This part covers the battery bay of a small foam aircraft. A child pulls it off by hand at every battery change, yet it must stay on in a rough landing; aim for 5 to 20 N.

Datum: x forward, z up from the belly. The fuselage seat runs in side view through (0, 72), (22, 35), (97, 35) and (120, 56), with inner corners of radius 38 and 58. The outside continues the body: back at z 62 at x 10, z 55 at x 82.

The foam bay spans x 41 to 84. It is 27 wide at z 20, and its walls open 1.5° each. Grooves in both walls, x 47.4 to 72.6, are 1.5 deep with a 45° shoulder at z 31.5.

The battery's top is at z 27.5. Its connector and leads loop above it between x 31 and 70, 16 wide, up to z 43. We need 20,000 a year.

A catch that must give and spring back suits EPP bead foam, moulded in black. The foam itself is the spring, so there is no separate latch.

The outside follows the body's skin down to the seat. Inside a 3 mm rim, the pane is sunk 0.5 mm.

A tongue from x 45 to 82 reaches 7 mm below the seat and is 0.3 mm tight on each side of the bay. It ends at z 28, half a millimetre above the battery, which therefore can't jump out. Its lower edge has a 0.8 mm chamfer to find the bay.

A bead on each flank stands 1 mm proud and spreads the wall by 1.3 mm on its way in. Its 45° shoulder lets a firm pull release it. The pull-off force still has to be tested.

A hollow 18 mm wide, up to z 48, clears the connector and leads.

CAD program (build123d, mm):

```python
"""Canopy. Its beads spread the bay's walls by 1.3 mm a side on the way in and out."""

import math
from functools import cache
from build123d import *

FULLNESS = 2.4  # of the fuselage's sections; 2 is an ellipse
BODY = [  # x, half width, belly, back
    (-337, 4, 11, 40), (-334, 7, 7, 46), (-324, 9.5, 5, 50), (-295, 11.5, 4, 52), (-268, 12, 4, 49), (-250, 12, 4, 40), (-232, 12, 4, 31),
    (-184, 13, 4, 33), (-128, 15.5, 4, 38), (-82, 18.5, 2, 47), (-36, 20.5, 1, 55), (10, 21, 0, 62), (46, 21, 0, 61), (82, 18.5, 4, 55),
    (107, 15, 9, 48), (124, 10.5, 15, 42), (133, 6, 22, 37), (136, 1.5, 27.5, 31.5)]
SLOT_REACH = 24
SEAT, SEAT_R = [(0, 72), (22, 35), (97, 35), (120, 56)], (38, 58)  # canopy seat: corners x, z, and the radii of the inner two
CANOPY_RIM, PANE_SUNK = 3, 0.5
FOAM_DRAFT = 1.5
CELL_BAY_W = 27
CELL_SHELF = 20
TONGUE_X, TONGUE_Z, TONGUE_GRIP, TONGUE_LEAD = (45, 82), 28, 0.3, 0.8  # the canopy's plug
BEAD_X, BEAD_Z, BEAD_OUT, BEAD_LAND = (48, 72), 31.5, 1, 0.6  # a bead on each flank of the plug snaps into the bay's wall; z of its shoulder
BEAD_LEAD = 35
BEAD_HOLD = 45
HOLLOW_X, HOLLOW_W, HOLLOW_TOP = (27, 76), 18, 48
tan = lambda degrees: math.tan(math.radians(degrees))
sin = lambda degrees: math.sin(math.radians(degrees))
cos = lambda degrees: math.cos(math.radians(degrees))


def eased(rows, count):
    """Rows at even steps, on curves that pass through the given ones and never overshoot them."""
    steps = [math.hypot(b[0] - a[0], max(abs(v - u) for u, v in zip(a[1:], b[1:]))) for a, b in zip(rows, rows[1:])]
    rates = [[(v - u) / h for u, v in zip(a, b)] for a, b, h in zip(rows, rows[1:], steps)]
    slopes = [rates[0], *([2 * p * q / (p + q) if p * q > 0 else 0 for p, q in zip(a, b)] for a, b in zip(rates, rates[1:])), rates[-1]]
    out = []
    for i in range(count):
        s, k = i * sum(steps) / (count - 1), 0
        while k < len(steps) - 1 and s > steps[k]:
            s, k = s - steps[k], k + 1
        t, h = s / steps[k], steps[k]
        out.append([(1 + 2 * t) * (1 - t) ** 2 * a + t * (1 - t) ** 2 * h * p + t * t * (3 - 2 * t) * b + t * t * (t - 1) * h * q
                    for a, b, p, q in zip(rows[k], rows[k + 1], slopes[k], slopes[k + 1])])
    return out


def drafted(length, width, radius, at, height, draft):
    """A block with round corners that stands on `at`; a positive draft narrows it toward its far end."""
    less = abs(height) * tan(draft)
    with BuildPart(mode=Mode.PRIVATE) as block:
        for z, d in ((0, 0), (height, less)):
            with BuildSketch(Plane.XY.offset(at[2] + z)):
                with Locations(at[:2]):
                    RectangleRounded(length - 2 * d, width - 2 * d, radius - d) if radius else Rectangle(length - 2 * d, width - 2 * d)
        loft(ruled=True)
    return block.part


def oval(x, half, low, high):
    """A section of the fuselage, in two halves that meet at the mould seam."""
    power = lambda v: math.copysign(abs(v) ** (2 / FULLNESS), v) if abs(v) > 1e-9 else 0
    side = lambda s: Edge.make_spline(
        [Vector(x, s * half * power(cos(a)), (low + high) / 2 + (high - low) / 2 * power(sin(a))) for a in range(-90, 91, 30)],
        [Vector(0, s * 0.6 * half, 0.02 * half), Vector(0, -s * 0.6 * half, 0.02 * half)], parameters=list(range(7)), scale=False)
    return Wire([side(1), side(-1)])


@cache
def body_skin(sunk=0.0):
    rows = [r for r in eased(BODY, 50) if not sunk or -30 < r[0] < 128]
    return Solid.make_loft([oval(x, half - sunk, low + sunk, high - sunk) for x, half, low, high in rows])


def above_seat(lift=0.0, top=80, reach=SLOT_REACH + 2):
    """All that lies above the canopy seat, or `lift` inside it."""
    with BuildPart(mode=Mode.PRIVATE) as room:
        with BuildSketch(Plane.XZ) as profile:
            Polygon(*SEAT, (SEAT[-1][0] + 2, top + lift), (SEAT[0][0] - 2, top + lift), align=None)
            for corner, radius in zip(SEAT[1:], SEAT_R):
                fillet(profile.vertices().sort_by_distance(corner)[0], radius)
            if lift:
                offset(amount=-lift, kind=Kind.INTERSECTION)
        extrude(amount=reach, both=True)
    return room.part


def pocket(span, width, floor, top, draft=-FOAM_DRAFT, radius=2):
    return drafted(span[1] - span[0], width, radius, (sum(span) / 2, 0, floor), top - floor, draft)


def beads(play=0.0):
    """The canopy's two catches; with play, their grooves, whose shoulders bear on them."""
    flank = CELL_BAY_W / 2 + (BEAD_Z - CELL_SHELF) * tan(FOAM_DRAFT) + TONGUE_GRIP
    out, root = BEAD_OUT + play, -1
    shoulder = lambda y: (flank + y, BEAD_Z + (BEAD_OUT - y) * tan(90 - BEAD_HOLD))
    lead = lambda y: (flank + y, BEAD_Z - BEAD_LAND - 2 * play - (out - y) / tan(BEAD_LEAD))
    with BuildPart(mode=Mode.PRIVATE) as pair:
        with BuildSketch(Plane.YZ.offset(sum(BEAD_X) / 2)):
            Polygon((flank + root, lead(-TONGUE_GRIP)[1]), lead(-TONGUE_GRIP), lead(out), shoulder(out), shoulder(root), align=None)
            mirror(about=Plane.YZ)
        extrude(amount=(BEAD_X[1] - BEAD_X[0]) / 2 + 3 * play, both=True)
    return pair.solids()


def canopy_outside():
    with BuildPart(mode=Mode.PRIVATE) as outside:
        add(body_skin())
        add(above_seat(), mode=Mode.INTERSECT)
        add(above_seat(CANOPY_RIM, 78) - body_skin(PANE_SUNK), mode=Mode.SUBTRACT)
    return outside.part


def canopy_tongue():
    width = CELL_BAY_W + 2 * ((TONGUE_Z - CELL_SHELF) * tan(FOAM_DRAFT) + TONGUE_GRIP)
    with BuildPart(mode=Mode.PRIVATE) as tongue:
        add(pocket(TONGUE_X, width, TONGUE_Z, SEAT[1][1] + 2, radius=3))
        chamfer(tongue.faces().sort_by(Axis.Z)[0].edges(), TONGUE_LEAD)
        add(beads())
    return tongue.part


def canopy_hollow():
    return pocket(HOLLOW_X, HOLLOW_W, HOLLOW_TOP, TONGUE_Z - 1, radius=4)


with BuildPart() as canopy:
    add(canopy_outside())
    add(canopy_tongue())
    add(canopy_hollow(), mode=Mode.SUBTRACT)

result = canopy.part
```
